Level bar of the guard in front of a gas heater's glowing burner.

- Datum: the heater's centre plane, and the axis of the bar's front run. Depths are measured back from that axis, in mm.
- Four upright wires, 4 in diameter, cross directly behind it at 45 and 135 either side of centre. The bar is fixed to them.
- The metal surround is bowed. Its face is 7 back at the centre and 31 back at 170 either side, where the burner opening ends.
- Neighbouring bars are 19.5 above and below; the clear gap must stay under 20.
- The bar must close the guard's sides as well as its front.
- A hand may push with 30 N between two uprights.
- Radiant heat from a face at 850 °C, 59 behind; the bar is always in view.
- Nine per heater, 900,000 a year.

At 900,000 a year this should be plain wire: straightened, bent and cut on one machine. I use 3.5 mm S235 mild steel, which resistance welds well to the uprights. The finished guard is chromed after welding, so that the weld spots are covered too.

At 19.5 mm pitch the wire leaves 16 mm clear. For 30 N in the middle of a 90 mm span, even taken as freely supported, the stress is 675 N mm / 4.2 mm³ = 160 MPa and the sag 0.3 mm.

The front run is straight, so all four uprights touch it. At 153 mm from the centre each end turns back by about 60° on a 6 mm radius. The bend begins some 12 mm beyond the outer upright and leaves that weld on straight wire. The ends stop at the surround's face, 170 mm out, and so close the sides.

The part in FreeCAD (millimetres):

```python
"""Guard bar.

x = 0 is the heater's centre plane and y runs toward the back. The axis of the
front run lies at y = -119, so a depth measured back from it is y + 119.
"""

import math

import FreeCAD as App
import Part
from FreeCAD import Vector

WIRE = 3.5
GUARD_Y = -119
GUARD_KNEE = 153
GUARD_END = (169.8, -89.2)
GUARD_R = 6

end_x, end_y = GUARD_END
turn = math.atan2(end_y - GUARD_Y, end_x - GUARD_KNEE)

# where the knee's bend meets the straight runs
setback = GUARD_R * math.tan(turn / 2)
flat_x = GUARD_KNEE - setback
leg_x = GUARD_KNEE + setback * math.cos(turn)
leg_y = GUARD_Y + setback * math.sin(turn)

# halfway round the bend
mid_x = flat_x + GUARD_R * math.sin(turn / 2)
mid_y = GUARD_Y + GUARD_R * (1 - math.cos(turn / 2))

start = Vector(-end_x, end_y, 0)
left_leg = Vector(-leg_x, leg_y, 0)
left_flat = Vector(-flat_x, GUARD_Y, 0)
right_flat = Vector(flat_x, GUARD_Y, 0)
right_leg = Vector(leg_x, leg_y, 0)

path = Part.Wire([
    Part.LineSegment(start, left_leg).toShape(),
    Part.Arc(left_leg, Vector(-mid_x, mid_y, 0), left_flat).toShape(),
    Part.LineSegment(left_flat, right_flat).toShape(),
    Part.Arc(right_flat, Vector(mid_x, mid_y, 0), right_leg).toShape(),
    Part.LineSegment(right_leg, Vector(end_x, end_y, 0)).toShape(),
])

normal = Vector(end_x - GUARD_KNEE, GUARD_Y - end_y, 0)
profile = Part.Wire([Part.Circle(start, normal, WIRE / 2).toShape()])

result = path.makePipeShell([profile], True, False)
Part.show(result)
```
